A 12 V feed cable ends in this block, which passes 120 A on to two fuses. Datum: underside, below the clamp screw; x towards the fuses, z up.

1. The cable, strands up to 8.5 across, enters along z 7.5 from -x or from either side. Entry faces: x -11.85 and y ±16.35.
2. Clamp screw, bought: M10 x 1 x 12 with a dog point 7 x 2.5, on the z axis, tightened to 6 N·m. It must reach the bottom of the cable's room.
3. Fuse tabs, 11.5 wide, are held by M5 screws at x 17, y ±7.25, z 6.4. Their seats lean 15° outward. Fuse housings begin at x 23.75.
4. Two 2.9 mm tapping screws rise 5 from the underside at x 9, y ±6.
5. Stops in the tray stand at y ±13.45. Tugs reach 150 N.
6. 100,000 a year, in cars.

Three crossing bores and two sloping seats would take many cuts from bar, so at this volume the block is die-cast in zinc with three slides, then drilled, tapped and plated.

The bores are 9.5 mm at their chamfered mouths and taper 1 degree. The end bore runs 6 mm past the screw's axis. The side bores stop 1.25 mm short of it and open into the end bore, so one screw serves all three entries. The thread has 4.4 mm of wall above the bore and ends 1.6 mm above the flat that the tap drill leaves at the floor, so the 2.5 mm dog touches down first.

The body is 16.5 mm high. One low shelf, 26.5 mm wide, carries both fuse seats and ends at x 23, short of the fuse housings. Its root keeps about 125 mm² for 120 A, close to 1 A/mm². A pocket from below cores the thick ridge between the seats.

The model, in CadQuery:

```python
"""Input block."""

from math import cos, radians, sin, tan
import cadquery as cq

DRAFT = 1
SHUT_DRAFT = 3
NEAR, FAR = SIDES = (-1, 1)
BASE_L = 92.5
BASE_W = 37.5
BASE_H = 13.5
BLOCK_Z = 6
IN_X, IN_L, IN_W, IN_H, IN_EDGE = -32, 17.5, 26.5, 16.5, 1
IN_COLLAR_D, IN_BORE_D = 14, 9.5  # pillar terminal for 4 to 2 AWG; 0 AWG needs a 7 mm reducing pin
BORE_PAST, SIDE_BORE_SHORT = 6, 1.25  # lengthwise bores end past the set screw's axis, side bores short of it
IN_ANVIL_Z = 3.2
TAP_CLEAR = 1.6  # from the anvil up to the thread's end
COLLAR_BACK, COLLAR_L = 2.4, 5  # from the outside of the base to a collar's face, and from there into the block
MOUTH_CHAMFER, ROOT_R = 1, 0.8
POCKET_X, POCKET_L, POCKET_W, POCKET_H = 14, 12, 3.6, 5
FIXING_X, FIXING_Y = 23, 6  # from the middle of the tray to the block screws
FIXING_PILOT_D = 2.6
FIXING_DEPTH = 5.6
FIXING_LEAD = 0.3
BORE_Z = BASE_H - BLOCK_Z
FUSE_PITCH, SHELF_GAP, SHELF_H = 30, 18, 8
SHELF_END = -SHELF_GAP / 2 - IN_X
SEAT_Y, SEAT_Z, LEAN = 7.25, 12.4, 15
IN_STUDS = [cq.Plane(origin=(-FUSE_PITCH / 2 - IN_X, side * SEAT_Y, SEAT_Z - BLOCK_Z), xDir=(1, 0, 0),
                     normal=(0, side * sin(radians(LEAN)), cos(radians(LEAN)))) for side in SIDES]
IN_SET_D = 10
IN_SET_PITCH = 1
IN_TAP_DRILL = IN_SET_D - IN_SET_PITCH
FUSE_SCREW_D = 5


def mouth(x, y, z, inward):
    """The plane of a cable entry: its normal points the way the cable goes in, its y up."""
    return cq.Plane(origin=(x, y, z), xDir=cq.Vector(0, 0, 1).cross(cq.Vector(*inward)), normal=inward)


IN_MOUTHS = [mouth(COLLAR_BACK - BASE_L / 2 - IN_X, 0, BORE_Z, (1, 0, 0)),
             *[mouth(0, side * (BASE_W / 2 - COLLAR_BACK), BORE_Z, (0, -side, 0)) for side in SIDES]]


def drafted_plate(length, width, radius, x, height, angle=DRAFT):
    """A round-cornered prism that has its full size at z = 0 and narrows toward the top."""
    plan = cq.Sketch().rect(length, width).vertices().fillet(radius)
    return cq.Workplane("XY").placeSketch(plan).extrude(height, taper=angle).translate((x, 0, 0))


def reach(plane):
    """From a collar's face to the set screw's axis."""
    return -plane.origin.dot(plane.zDir)


def cable_bore(plane, diameter):
    """A cast cable bore with its chamfered mouth. A lengthwise one is blind; a side bore opens into it."""
    blind = abs(plane.zDir.y) < 0.5
    radius, depth = diameter / 2, reach(plane) + (BORE_PAST if blind else -SIDE_BORE_SHORT)
    bore = (
        cq.Workplane("XZ")
        .polyline([(0, 0), (radius + MOUTH_CHAMFER, 0), (radius, MOUTH_CHAMFER),
                   (radius - depth * tan(radians(DRAFT)), depth), (0, depth)])
        .close()
        .revolve(360, (0, 0, 0), (0, 1, 0))
    )
    if blind:
        bore = bore.faces(">Z").edges().fillet(ROOT_R)
    return cq.Workplane(obj=bore.val().moved(cq.Location(plane)))


def collar(plane, diameter):
    neck = cq.Solid.makeCone(diameter / 2, diameter / 2 + COLLAR_L * tan(radians(DRAFT)), COLLAR_L)
    return cq.Workplane(obj=neck.moved(cq.Location(plane)))


def fixing_pilot():
    """The cast hole, with its lead-in, in which a block screw forms its thread."""
    radius = FIXING_PILOT_D / 2
    pilot = cq.Solid.makeCone(radius, radius - FIXING_DEPTH * tan(radians(DRAFT)), FIXING_DEPTH)
    lead = cq.Solid.makeCone(radius + FIXING_LEAD, radius - FIXING_LEAD, 2 * FIXING_LEAD)
    return cq.Workplane(obj=pilot).union(cq.Workplane(obj=lead))


def stepped():
    """The block's tall body and its low shelf, which reaches to x = SHELF_END and carries the fuse seats."""
    slope = tan(radians(LEAN))
    seat_z = SEAT_Z - BLOCK_Z
    ridge_y = SEAT_Y - (SHELF_H - seat_z) / slope
    eaves_y = 2 * IN_W
    eaves_z = seat_z - (eaves_y - SEAT_Y) * slope
    seats = (
        cq.Workplane("YZ")
        .polyline([(-eaves_y, eaves_z), (eaves_y, eaves_z), (ridge_y, SHELF_H), (-ridge_y, SHELF_H)])
        .close()
        .extrude(BASE_L / 2, both=True)
    )
    step = (
        drafted_plate(SHELF_END, 2 * IN_W, 1, (SHELF_END + IN_L) / 2, 2 * IN_H, -DRAFT)
        .cut(seats)
        .edges(cq.selectors.BoxSelector((IN_L / 2 - 1, -IN_W, 0), (IN_L / 2, IN_W, SHELF_H + 1)))
        .fillet(ROOT_R)
    )
    body = drafted_plate(IN_L / 2 + SHELF_END, IN_W, IN_EDGE + ROOT_R, SHELF_END / 2 - IN_L / 4, IN_H).cut(step)
    # the rounding runs on from the uprights along the shelf's rim
    uprights = body.edges(
        cq.selectors.BoxSelector((IN_L / 2 - 1, -IN_W, SHELF_H + 2), (IN_L / 2, IN_W, IN_H - 2))
    ).vals()
    ridge = body.edges(
        cq.selectors.BoxSelector((SHELF_END - 1, -1, SHELF_H - 0.1), (SHELF_END, 1, SHELF_H + 0.1))
    ).vals()
    top = body.faces(">Z").edges().vals()
    return body.newObject(uprights + ridge + top).fillet(IN_EDGE)


def input_casting():
    """Its origin lies on the underside, under the set screw."""
    casting = stepped()
    for plane in IN_MOUTHS:
        casting = casting.union(collar(plane, IN_COLLAR_D))
    for plane in IN_MOUTHS:
        casting = casting.cut(cable_bore(plane, IN_BORE_D))
    pocket = drafted_plate(POCKET_L, POCKET_W, 1.5, POCKET_X, POCKET_H, SHUT_DRAFT).faces(">Z").edges().fillet(0.8)
    casting = casting.cut(pocket)
    for side in SIDES:
        casting = casting.cut(fixing_pilot().translate((-FIXING_X - IN_X, side * FIXING_Y, 0)))
    return casting


block = input_casting()
for diameter, z in ((IN_SET_D, IN_ANVIL_Z + TAP_CLEAR), (IN_TAP_DRILL, IN_ANVIL_Z)):
    block = block.cut(cq.Workplane("XY", origin=(0, 0, z)).circle(diameter / 2).extrude(IN_H))
for stud in IN_STUDS:
    block = block.cut(cq.Workplane(stud).circle(FUSE_SCREW_D / 2).extrude(IN_H, both=True))

result = block
```
